On a robotic mower, a gear turns the upright kingpin of a front wheel and also ends its swing, so that the cable inside the kingpin isn't wound up. The kingpin is 23 mm in diameter with two flats 20.5 mm apart, and gives 9 mm of height between its shoulder and the bearing above. A pinion with 22 teeth of module 1 and 20° pressure angle runs 42 mm from the kingpin's axis. A fixed lug, a 60° arc of wall between radii 17.5 and 22.5 mm, rises from below to 6 mm above the shoulder; it must stop the wheel 93° to each side of straight ahead. When the wheel points straight ahead, the kingpin's flats face forward and back, and the middle of the lug is on the mower's outer side. The torque peaks at 8 N m, in a dry, greased space. 40,000 a year are needed.

A distance of 42 mm and a 22-tooth pinion leave 2 x 42 − 22 = 62 teeth. At 8 N m the tooth force is 8 / 0.031 = 258 N, and over the 8 mm width the root sees about 258 / (8 x 1 x 0.42) = 77 MPa, which is light for sintered steel.

The stop is a slot in the gear itself. It spans 246°: the lug's 60° plus 93° each way. Its radii, 16.5 and 23.5 mm, clear the lug by 1 mm on both sides. The slot leaves some 5 mm of metal round the bore and 6 mm under the teeth. At the end of the swing the lug takes 8 N m / 20 mm = 400 N.

The bore copies the kingpin's flats with 0.08 mm of play, so the gear can't slip and fits in only two positions. Two 12 mm holes pierce the solid part. Every feature runs straight through, so powder pressing makes teeth, slot and flats in one stroke.

CAD program (build123d, mm):

```python
"""Steering gear. The ends of its slot meet the fixed lug, whose middle is at +Y when the wheel is straight ahead, so that no hand can wind up the cable in the kingpin"""

import math
from build123d import *

SLIP = 0.02                                  # comes off each journal, so that no ring is pressed on through its balls
KINGPIN_SEAT = 183
KINGPIN_FLANGE = (52, 5)
GEAR_Z = 197
GEAR_W = 8
GEAR_TEETH = 62
GEAR_FLATS = 20.5
STEER_END = 93
GEAR_SLOT = (16.5, 23.5)
STEER_LUG_ARC = 60
CARRIER_Z = 206
UPPER_BEARING_Z = 233
KINGPIN_TOP = 249


def tan(degrees):
    return math.tan(math.radians(degrees))


def polar(radius, count, first=0):
    """Points evenly spaced on a circle."""
    return [(radius * math.cos(a), radius * math.sin(a)) for a in (math.radians(first + 360 * k / count) for k in range(count))]


def oblong(x, y, length, width, radius):
    return [(x + sx * length / 2, y + sy * width / 2, radius) for sx, sy in ((1, -1), (1, 1), (-1, 1), (-1, -1))]


def outline(corners, z=0, inset=0):
    """The wire through counter-clockwise corners (x, y, radius) at height z, moved inward by inset."""
    points, arcs = [Vector(x, y, z) for x, y, _ in corners], []
    for k, point in enumerate(points):
        a, b = (point - points[k - 1]).normalized(), (points[(k + 1) % len(points)] - point).normalized()
        turn = math.atan2(a.cross(b).Z, a.dot(b))
        inward = Vector(-a.Y - b.Y, a.X + b.X).normalized()
        corner = point + inward * (inset / math.cos(turn / 2))
        radius = max(corners[k][2] - inset * math.copysign(1, turn), 0.4)
        run, bulge = radius * abs(math.tan(turn / 2)), radius * (1 / math.cos(turn / 2) - 1)
        arcs.append((corner - a * run, corner + inward * math.copysign(bulge, turn), corner + b * run))
    return Wire([edge for k, arc in enumerate(arcs) for edge in (Edge.make_three_point_arc(*arc), Edge.make_line(arc[2], arcs[(k + 1) % len(arcs)][0]))])


def lofted(*wires):
    return Solid.make_loft(list(wires), ruled=True)


def tier(corners, *levels):
    """A solid through one outline at several (z, inset)."""
    return lofted(*(outline(corners, z, inset) for z, inset in levels))


def drafted(corners, z0, z1, inset=0, draft=1):
    """A prism that narrows from z0 to z1."""
    return tier(corners, (z0, inset), (z1, inset + abs(z1 - z0) * tan(draft)))


def pin(x, y, z0, z1, d, draft=0):
    """A round post or hole from z0 to z1. It measures d at z1, and widens toward z0."""
    plane, height = Plane((x, y, z0), z_dir=(0, 0, math.copysign(1, z1 - z0))), abs(z1 - z0)
    return Solid.make_cone(d / 2 + height * tan(draft), d / 2, height, plane) if draft else Solid.make_cylinder(d / 2, height, plane)


def flatted(d, across, z0, z1, draft=0):
    """A round with two flats, which face along X. It has its sizes at z1, and widens toward z0."""
    return (pin(0, 0, z0, z1, d, draft) & drafted(oblong(0, 0, across, 2 * d, 1), z1, z0, draft=-draft)).solid()


SIDES = (-1, 1)                              # left, right
KINGPIN_STEPS = [(KINGPIN_TOP, 17 - SLIP), (UPPER_BEARING_Z - 0.2, 20 - SLIP), (CARRIER_Z, 23), (GEAR_Z, 25), (KINGPIN_SEAT + KINGPIN_FLANGE[1], KINGPIN_FLANGE[0]), (KINGPIN_SEAT, 15.96), (KINGPIN_SEAT - 8, 0)]


def spur(teeth, backlash=0.1):
    """Involute spur outline of module 1 and 20 degrees, with rounded roots and a tooth on +X."""
    pitch, base, edges = teeth / 2, teeth / 2 * math.cos(math.radians(20)), []
    involute = lambda r: math.tan(a := math.acos(min(base / r, 1))) - a
    half = lambda r: (math.pi / 2 - backlash) / teeth + involute(pitch) - involute(r)
    at = lambda r, a: Vector(r * math.cos(a), r * math.sin(a))
    radii = (pitch - 1.1, pitch - 0.1, pitch + 1)
    for k in range(teeth):
        a, step = 2 * math.pi * k / teeth, 2 * math.pi / teeth
        up, down = [at(r, a - half(r)) for r in radii], [at(r, a + half(r)) for r in reversed(radii)]
        edges += [Edge.make_three_point_arc(*up), Edge.make_line(up[-1], down[0]), Edge.make_three_point_arc(*down),
                  Edge.make_three_point_arc(down[-1], at(pitch - 1.3, a + step / 2), at(radii[0], a + step - half(radii[0])))]
    return Face(Wire(edges))


(inner, outer), web = GEAR_SLOT, 180 - STEER_END - STEER_LUG_ARC / 2
with BuildPart() as gear:
    extrude(spur(GEAR_TEETH, 0.15), GEAR_W, dir=(0, 0, 1))
    add([flatted(KINGPIN_STEPS[2][1] + 0.08, GEAR_FLATS + 0.08, 0, GEAR_W)] + [pin(*polar(21, 1, -90 + s * 22.5)[0], 0, GEAR_W, 12) for s in SIDES], mode=Mode.SUBTRACT)
    with BuildSketch(Plane.XY.rotated((0, 0, -90))) as slot:
        Circle(outer)
        Circle(inner, mode=Mode.SUBTRACT)
        Polygon((0, 0), *((outer, s * outer * tan(web)) for s in SIDES), align=None, mode=Mode.SUBTRACT)
        fillet(slot.vertices(), 1)
    extrude(amount=GEAR_W, mode=Mode.SUBTRACT)

result = gear.part
```
